Please take on the small gear in a toy car's wheel drive, 20,000 a year. It turns an acetal gear of 40 teeth, module 1, 20 degree pressure angle, on a parallel shaft 30 mm away, and should halve the speed.

It sits on a cross axle, 7.1 mm over the ribs, ribs 2.2 mm wide. The axle has a groove 0.22 mm deep in the gear's middle plane, which should keep the gear in place. From that plane, the gearmotor's end is 5.1 mm away on one side and a frame 5.05 mm on the other.

The driven gear's shaft takes up to 0.19 N m, and the pinion runs at about 170 rpm, dry. Children fit it by hand. In other builds they also mesh it with a gear at a right angle, so allow for that.

Halving the speed of a 40-tooth gear takes 20 teeth, and (40 + 20) / 2 gives the 30 mm centres. The gear is 9.6 mm wide, which leaves about 0.25 mm to the frame.

The teeth are bevelled toward both faces so that they also mesh at a right angle. Full tooth height remains over only 3.1 mm. The tooth force is 0.19 / 0.020 = 9.5 N. With a form factor of 0.32 the root sees about 9.5 / (3.1 × 0.32) = 10 MPa, which is low for PA6. Nylon against the acetal gear also wears less than two like plastics.

The cross hole grips one pair of ribs by 0.07 mm and clears the other by 0.06 mm, so the hub springs oval and slides on by hand. Two beads, 0.145 mm high, click into the axle's groove.

Ring-shaped recesses in both faces leave a 2.2 mm web and even walls, so the injection-moulded teeth stay round.

The model, in FreeCAD:

```python
"""Pinion."""

import math
import FreeCAD as App
import Part
from FreeCAD import Vector

BEAM = 9.9  # the toy's basic width; the gear is 0.3 narrower
HALF = BEAM / 2
DRAFT = 0.7
HOLE = 7.3  # the round hole in which the axle turns elsewhere in the toy
AXLE, RIB = HOLE - 0.2, 2.2  # cross axle: over the ribs, one rib
GRIP, RIB_PLAY = 0.07, 0.06  # interference of axles in cross holes, over one pair of ribs; play at the other pair and at all flanks
DETENT = 0.18  # how far the two beads reach inside the axle's rib tips; they stand 0.145 out of the hole's wall
LAND = 4  # straight part of a cross hole
SIDES = (1, -1)  # toward the gear's upper face, its lower face
SMALL_TEETH = 20


def lean(height, angle=DRAFT):
    return height * math.tan(math.radians(angle))


def polar(radius, angle):
    return Vector(radius * math.cos(math.radians(angle)), radius * math.sin(math.radians(angle)), 0)


def turned(*points):
    """A solid of revolution about z, from (radius, z) points."""
    outline = Part.makePolygon([Vector(r, 0, z) for r, z in [*points, points[0]]])
    return Part.Face(outline).revolve(Vector(0, 0, 0), Vector(0, 0, 1), 360)


def both_ends(*points):
    """The points, and their mirror image below z = 0."""
    return [*points, *[(r, -z) for r, z in points[::-1] if z]]


def cross_slots(z, flare=0):
    """Outline at height z of a loose slot along x, and a tight one square to it. The hub springs oval on two ribs' tips, so that a child can push it on."""
    w = (RIB + RIB_PLAY + flare) / 2
    loose, tight = (AXLE + RIB_PLAY + flare) / 2, (AXLE - GRIP + flare) / 2
    points = [
        (loose, -w), (loose, w), (w, w), (w, tight), (-w, tight), (-w, w),
        (-loose, w), (-loose, -w), (-w, -w), (-w, -tight), (w, -tight), (w, -w),
    ]
    return Part.makePolygon([Vector(x, y, z) for x, y in [*points, points[0]]])


def cross_hole(length=BEAM):
    """Takes a cross axle; it grips with a straight land in its middle."""
    flare = 2 * lean((length - LAND) / 2)
    hole = Part.makeLoft([
        cross_slots(-length / 2, flare),
        cross_slots(-LAND / 2),
        cross_slots(LAND / 2),
        cross_slots(length / 2, flare),
    ], True, True)
    lead_ins = [Part.makeCone(2.4, 1.4, 0.6, Vector(0, 0, s * length / 2), Vector(0, 0, -s)) for s in SIDES]
    return hole.multiFuse(lead_ins)


def detent():
    """Two beads in the middle of a cross hole, which click into the axle's groove"""
    beads = turned(*both_ends((AXLE / 2 - DETENT, 0.1), (AXLE / 2 + 0.3, 1.1)))
    return beads.common(Part.makeBox(2 * RIB, BEAM, BEAM, Vector(-RIB, -HALF, -HALF)))


def teeth(count, module=1, angle=20, tip=1, root=1.25, thin=0.1, turn=0):
    """Outline of an involute gear with a tooth on +x; tip and root in modules, thin is its share of the backlash."""
    pitch = module * count / 2
    base, outer, inner = pitch * math.cos(math.radians(angle)), pitch + tip * module, pitch - root * module

    def half(r):
        involute = [math.tan(a) - a for a in (math.radians(angle), math.acos(min(base / r, 1)))]
        return math.degrees((math.pi * module / 2 - thin) / (2 * pitch) + involute[0] - involute[1])

    flank = [max(base, inner), pitch, outer]
    step, edges = 360 / count, []
    for k in range(count):
        a = turn + k * step
        rising = [polar(r, a - half(r)) for r in flank]
        falling = [polar(r, a + half(r)) for r in flank[::-1]]
        if base > inner:
            edges.append(Part.makeLine(polar(inner, a - half(base)), rising[0]))
        edges.append(Part.Arc(*rising).toShape())
        edges.append(Part.makeLine(rising[-1], falling[0]))
        edges.append(Part.Arc(*falling).toShape())
        if base > inner:
            edges.append(Part.makeLine(falling[-1], polar(inner, a + half(base))))
        edges.append(Part.makeLine(polar(inner, a + half(inner)), polar(inner, a + step - half(inner))))
    return Part.Face(Part.Wire(edges))


def bevelled_blank(count, turn=0):
    """Teeth that are bevelled on both sides, so that the gear also meshes at a right angle."""
    r, side = count / 2, HALF - 0.15
    blank = teeth(count, turn=turn).translated(Vector(0, 0, -side)).extrude(Vector(0, 0, 2 * side))
    return blank.common(turned(*both_ends((r + 1.5, 1), (r - 2, side), (0, side))))


gear = bevelled_blank(SMALL_TEETH, 180 / SMALL_TEETH)
taper = lean(HALF - 1.1)
for s in SIDES:
    gear = gear.cut(turned((10 / 2, s * HALF), (13.8 / 2, s * HALF), (13.8 / 2 - taper, s * 1.1), (10 / 2 + taper, s * 1.1)))
gear = gear.cut(cross_hole(BEAM - 0.3))
gear = gear.fuse(detent()).removeSplitter()

result = gear
Part.show(result)
```
